- Where a folding drone arm joins the body, its leads run through a hinge fitting in a flexible sleeve, 16 mm outside and sealed round the leads inside. This part holds the sleeve there and keeps water out of the electronics bay.
- The fitting's bore is 25 mm across and about 35 mm long, from the bay to the hinge face.
- The leads' plugs, 23 x 12 mm with one side round, must go through the bore first; this part is already on the sleeve and follows.
- The arm folds through 120°, and the sleeve bends at the hinge face each time. It must not be pinched there.
- Rain, dust, frost and sun.
- 800 a year.

The plugs need nearly the whole bore, so the gap round the sleeve can only be filled afterwards. A plain rubber ring does that: 16 mm inside, 25 outside, pushed in along the sleeve and glued.

EPDM stands weather and frost, and is soft enough not to cut a flexible sleeve. But the ring is size for size, 16 mm on the sleeve and 25 mm in the bore: with no squeeze, the rubber alone neither grips nor seals. The glue must do both, so it goes all round the sleeve as well as all round the bore, and is of a kind made for EPDM, on which many glues don't hold. With a constant section, the bush is simply cut from extruded hose and needs no mould.

Its 20 mm length is longer than the sleeve is thick, so it holds the sleeve straight. Seated at the bay end, it leaves about 15 mm of open bore before the hinge face, and there the sleeve can start to bend.

The part in FreeCAD (millimetres):

```python
"""Loom bush. Glued in, it holds the leads' sleeve in the hinge fitting, and seals the way into the bay."""

import FreeCAD as App
import Part
from FreeCAD import Vector

ROOT_BORE = 25
LOOM_D = 16
LOOM_BUSH_L = 20

bore = LOOM_D
across = ROOT_BORE
thick = LOOM_BUSH_L

ring = Part.makeCylinder(across / 2, thick)
ring = ring.cut(Part.makeCylinder(bore / 2, thick))

result = ring
Part.show(result)
```
